- The lid of a cart's control box, and also what the box hangs by.
- Box below it: sheet metal, 600 mm wide and 318 mm deep behind its front frame; about 30 kg with its contents. The lid is joined to it all round.
- Frame above: two flat steel bars along the box's width, with M10 threads 78 and 258 mm behind the front frame, at 325 mm either side of the middle. The frame is welded, so threads may be 1.5 mm out.
- Bolts are put in from below with the box already closed.
- Indoor air, some dust and vibration.
- 60 a year.

The threads lie 25 mm outside the box's walls, so the lid simply runs on past them. It is 690 mm long on a 600 mm box, which leaves a 45 mm ear at each end. Bolts go up through the ears beside the box, and nobody has to open it. Separate brackets would add parts and welds for the same job.

Each of the four bolts carries about 75 N at 25 mm from the wall. Over a strip 50 mm wide, 2 mm sheet sees 56 MPa, so DC01 of that thickness will do, and it suits the seam with a thin box.

The holes are 13.5 mm for M10, which gives 1.75 mm each way for the welded frame; washers cover them. The lid is a flat laser-cut plate, 318 mm deep, with no bends.

CAD program (FreeCAD, mm):

```python
"""Box top. It stands out at both sides, for the bolts."""

import FreeCAD as App
import Part
from FreeCAD import Vector

BOX_DEPTH = 320
BOX_T = 2
BOX_X = 1090
CARRIER_XS = (1010, 830)
BOX_BOLT_Y = 325
CLEARANCE = {3: 3.4, 4: 4.5, 5: 5.5, 6: 6.6, 8: 9, 10: 11, 12: 13.5, 16: 17.5, 20: 22}
SIDES = (-1, 1)

width = 2 * BOX_BOLT_Y + 40
plate = Part.makeBox(BOX_DEPTH - BOX_T, width, BOX_T, Vector(0, -width / 2, 0))
corners = [e for e in plate.Edges if abs(e.Length - BOX_T) < 1e-6]
plate = plate.makeFillet(2, corners)

holes = [
    Part.makeCylinder(CLEARANCE[12] / 2, BOX_T + 2, Vector(BOX_X - BOX_T - x, s * BOX_BOLT_Y, -1))
    for x in CARRIER_XS
    for s in SIDES
]

result = plate.cut(holes)
Part.show(result)
```
